We need a guide for the spring plunger that locks a drone's folding arm. It goes into an 8 mm bore, 16 mm deep, in an aluminium block. Measure from the bore's floor, outward.

The hardened steel plunger has a 4.96 mm body that ends at 9.2, a 3.5 mm collar to 16.8, then a 2.95 mm stem. Its pull knob starts at 25 and needs 1 mm of free travel inward as the latch wears. A spring, 4.7 mm outside, sits behind the body and is 12.8 mm long when the latch is shut. The collar must stop the stroke at 5.2 mm. An M2.5 screw enters the block from above at 3 and may hold your part. A push on the arm loads the plunger sideways with 340 N, 5 mm in front of the floor. Spray and dust; 1600 a year.

One turned piece guides the plunger, seats the spring and ends the stroke. Phosphor bronze runs well against hardened steel and does not rust. The 5 mm bore guides the body, and a 3 mm hole in the end wall guides the stem, so the plunger cannot tilt.

The bore is 22 mm deep. That gives the spring its 12.8 mm and lets the collar strike the end wall after 5.2 mm. The wall is 2 mm thick, so the sleeve ends at 24 and leaves the knob its 1 mm.

Under 340 N the mouth's edge bears 340/(5 x 9.2) + 6 x 340 x 9.6/(5 x 9.2²) = 54 MPa, which bronze stands. Outside, the sleeve is 7.97 mm in the block and 7 mm where it stands out. A 2.6 mm cross hole in one wall takes the screw's tip. The outside is nickel-plated.

The part in FreeCAD (millimetres):

```python
"""Latch sleeve. z runs from the open end toward the knob; the bore guides the plunger's body, the floor its stem."""

import FreeCAD as App
import Part
from FreeCAD import Vector

EDGE = 0.3
BLOCK_END = -31
KEEPER_Y = -18
KEEPER_HOLE = 2.6
SLEEVE_D, SLEEVE_BORE, SLEEVE_FROM, SLEEVE_LEN, SLEEVE_FLOOR, SLEEVE_HOLE = 7, 5, -15, 24, 2, 3
SLEEVE_SEAT_D, SLEEVE_PLAY = 8, 0.03  # within the block
ALONG_Y = Vector(0, 1, 0)


def turned(*outline):
    """A solid of revolution about z, from (radius, z) corners."""
    points = [Vector(radius, 0, z) for radius, z in outline]
    profile = Part.Face(Part.makePolygon(points + points[:1]))
    return profile.revolve(Vector(0, 0, 0), Vector(0, 0, 1), 360)


seat_r, r, step = (SLEEVE_SEAT_D - SLEEVE_PLAY) / 2, SLEEVE_D / 2, SLEEVE_FROM - BLOCK_END
sleeve = turned((0, 0), (seat_r - EDGE, 0), (seat_r, EDGE), (seat_r, step), (r, step), (r, SLEEVE_LEN - EDGE), (r - EDGE, SLEEVE_LEN), (0, SLEEVE_LEN))
sleeve = sleeve.cut(Part.makeCylinder(SLEEVE_BORE / 2, SLEEVE_LEN - SLEEVE_FLOOR))
sleeve = sleeve.cut(Part.makeCylinder(SLEEVE_HOLE / 2, SLEEVE_LEN + 2, Vector(0, 0, -1)))
sleeve = sleeve.cut(Part.makeCylinder(KEEPER_HOLE / 2, SLEEVE_SEAT_D, Vector(0, 0, SLEEVE_FROM - KEEPER_Y), ALONG_Y))

result = sleeve.removeSplitter()
Part.show(result)
```
